Please design the back and sides of a crane's electrical cabinet. A separate roof and floor close its ends, and a cover with a foam gasket closes the front. It stands in a space 384 mm wide and 150 mm deep; height is free.

On the back wall:
- a 300 mm mounting rail, screwed at 286 mm centres, with 2.2 kg of devices up to 120 mm high and 110 mm deep;
- below it a 130 x 100 mm circuit board on six M3 standoffs, in a grid of 60 x 90 mm;
- an M5 earth stud beside the board.

The cover takes four M5 screws. Rail, devices and board must go in from the front. Rain, dust and the shaking of site travel; 60 a year.

One folded sheet makes back, sides and front lips, so the only seams are at roof and floor. It is 2 mm DC01, laser-cut as a blank of about 645 x 276 mm and bent four times to a 2 mm inside radius. The lips are folded first, while the sides still lie flat.

The shell is 350 mm wide. Its 20 mm lips give the gasket a flat land and leave an opening of 310 mm, through which the 300 mm rail passes. The depth of 135 mm leaves about 21 mm between the deepest device and the lips, for wiring. The height of 276 mm stacks the devices above the board, with 20 mm between them.

Pressed-in nuts hold cover and rail, and pressed-in standoffs hold the board. Nothing needs a loose nut behind the sheet.

CAD program (CadQuery, mm):

```python
"""Cabinet shell, lying on its front lips with the back on top. Y runs up the cabinet, from the middle of its height."""

import cadquery as cq

CLINCH_HOLE = 6.4
STANDOFF_HOLE = 4.2
CASE_W, CASE_H, CASE_D = 350, 276, 135
BOARD_AT = (-70, -68)
CASE_T = 2
CASE_LIP = 20
BOARD_HOLES = [(x, y) for x in (-60, 0, 60) for y in (-45, 45)]
RAIL_Y = 62
RAIL_SCREWS = 286
EARTH_STUD = (145, -40)

middle = CASE_LIP - CASE_W / 2  # x = 0 is the free edge of one lip
front = cq.Plane(origin=(middle, 0, 0))
back = cq.Plane(origin=(middle, 0, CASE_D), xDir=(-1, 0, 0), normal=(0, 0, -1))

# Lip, side, back, side, lip.
inside = (
    cq.Workplane(front)
    .workplane(offset=CASE_T)
    .box(CASE_W - 2 * CASE_T, CASE_H, CASE_D - 2 * CASE_T, centered=(True, True, False))
    .edges("|Y")
    .fillet(CASE_T)
)
opening = cq.Workplane(front).box(CASE_W - 2 * CASE_LIP, CASE_H, 2 * CASE_T, centered=(True, True, False))
shell = (
    cq.Workplane(front)
    .box(CASE_W, CASE_H, CASE_D, centered=(True, True, False))
    .edges("|Y")
    .fillet(2 * CASE_T)
    .cut(inside)
    .cut(opening)
)

cover_holes = (
    cq.Workplane(front)
    .rarray(CASE_W - CASE_LIP - 4, CASE_H - 60, 2, 2)
    .circle(CLINCH_HOLE / 2)
    .extrude(CASE_T)
)

# The board's standoff holes, from the middle of the back.
board_holes = (
    cq.Workplane(back)
    .pushPoints([(BOARD_AT[0] + x, BOARD_AT[1] + y) for x, y in BOARD_HOLES])
    .circle(STANDOFF_HOLE / 2)
    .extrude(CASE_T)
)
rail_holes = (
    cq.Workplane(back)
    .pushPoints([(-RAIL_SCREWS / 2, RAIL_Y), (RAIL_SCREWS / 2, RAIL_Y)])
    .circle(CLINCH_HOLE / 2)
    .extrude(CASE_T)
)
earth_hole = cq.Workplane(back).pushPoints([EARTH_STUD]).circle(5 / 2).extrude(CASE_T)

result = shell.cut(cover_holes).cut(board_holes).cut(rail_holes).cut(earth_hole)
```
